Cooled air leaving an evaporator must pass straight through the slots of a rear panel 12 mm away, and the fan must not push warm air round the coil to the same slots; this seal closes that gap in 400 air conditioners a year. The coil's face is 420 mm wide between end plates 1.5 mm thick and 406.4 mm high; measured from its bottom centre, the slots fill a field 196 mm to each side and from 45 to 389 mm up. The place is cold and wet, the fan's pressure is about 190 Pa, and the panel is screwed on last, so nobody can reach the seal once it is closed.

Since the joint closes blind, the seal has to stay on the panel and make up for scatter in the gap. I use self-adhesive closed-cell foam, which takes up no condensate. It is 16 mm thick and is squeezed to 12, a quarter of its thickness.

The outline is 430 × 406.4 mm, so the sides cover the end plates and reach 3.5 mm past them. The opening is 400 × 376.4 mm, which leaves a frame 15 mm wide all round. It clears the slots by 4 mm at each side and 2.4 mm at the top. At the bottom, 30 mm of plain panel remain between the foam and the lowest slot, as a sill that keeps condensate out of the cabinet.

The frame is cut in one piece, so there are no corner joints to leak. Our steel-rule die can't take this thickness, so the laser cuts it.

The model, in OpenSCAD:

```openscad
// Outlet seal. Between the evaporator's face and the rear panel
// The origin is the middle of the side that sticks to the panel, 203.2 above the coil's bottom centre; y points up, z toward the coil

$fn = 96;

SEAL_FOAM = 16;
TUBE_PITCH = 25.4;
TUBES = 8;
CIRCUIT = TUBES * TUBE_PITCH;  // each coil is two circuits, one above the other
FIN_PITCH = 1.75;
FINS = 240;
FIN_HALF = FINS * FIN_PITCH / 2;
size = [2 * FIN_HALF + 10, 2 * CIRCUIT, SEAL_FOAM];
radius = 2;
opening = [2 * FIN_HALF - 20, 2 * CIRCUIT - 30];

module rounded_rectangle(size, r) {
    offset(r = r)
        square([size[0] - 2 * r, size[1] - 2 * r], center = true);
}

linear_extrude(height = size[2])
    difference() {
        rounded_rectangle([size[0], size[1]], radius);
        rounded_rectangle(opening, radius);
    }
```
